Needed at 600 a year, this part locks a drone's folding arm straight out, and is drawn back by hand to release it. It slides in a 10 mm blind bore, 44.5 mm deep; measured from the bore's mouth, the arm's notch, 10.2 mm wide, runs from 0.5 to 9.5 mm outside, and two hand knobs with M5 ends come in from opposite sides 8 mm inside the mouth and travel 8 mm back. A spring of 7 mm outside diameter stands on the bore's floor and must be 32.5 mm long with the lock home, and the arm presses sideways on the nose with up to 350 N, outdoors in pesticide mist.

A loose lock lets the arm swing, so I want a close fit and a long guide. The bolt is 9.95 mm in diameter and 43 mm long. With the lock home, 35.5 mm lie in the bore and 7.5 mm stand out. Drawn back 8 mm, the nose is 0.5 mm inside the mouth and the tail still clears the floor by 1 mm.

The spring needs 32.5 mm, so it can't simply stand behind a solid bolt of this length. I bore the tail 7.4 mm wide and 23.5 mm deep, and the spring works inside.

A cross hole 27.5 mm from the tail is tapped M5 for both knobs. The nose tapers by 1 mm a side over 2.5 mm, so it finds the notch when the arm is slightly off. Behind the taper the full diameter enters the notch by 4.5 mm. At 350 N the solid nose shears at only 4.5 MPa.

Stainless 303 turns easily, but its sulphur makes it pit sooner than 304 in spray that holds chlorides, even when passivated. So the bolt is passivated, and the lock is rinsed with clean water after each day's spraying.

The part in OpenSCAD (millimetres):

```openscad
// Lock bolt. Hollow at the back for its spring, so that it has a long guide.
//
// The solid's z runs from the tail at 0 to the nose at 43. LOCK_BACK, LOCK_TIP, LOCK_KNOB_X and
// LOCK_SPRING_END are measured from a face 23 mm outside the bore's mouth, positive outward.

$fn = 96;

LEAD_IN = 0.5;
LOCK_D = 10;
LOCK_BACK = -58.5;
LOCK_TIP = -15.5;
LOCK_KNOB_X = -31;
LOCK_PLAY = 0.05;
LOCK_NOSE = [1, 2.5];
LOCK_SPRING_END = -35;
LOCK_SPRING_ROOM = 7.4;
KNOB_STEM = 5;

eps = 0.1;

module bolt() {
    r = (LOCK_D - LOCK_PLAY) / 2;
    length = LOCK_TIP - LOCK_BACK;
    room = LOCK_SPRING_ROOM / 2;
    deep = LOCK_SPRING_END - LOCK_BACK;

    difference() {
        rotate_extrude()
            polygon([
                [0, deep],
                [room, deep],
                [room, 0],
                [r - LEAD_IN, 0],
                [r, LEAD_IN],
                [r, length - LOCK_NOSE[1]],
                [r - LOCK_NOSE[0], length],
                [0, length]
            ]);

        translate([0, 0, LOCK_KNOB_X - LOCK_BACK])
            rotate([90, 0, 0])
                cylinder(d = KNOB_STEM, h = LOCK_D + 2 * eps, center = true);
    }
}

bolt();
```
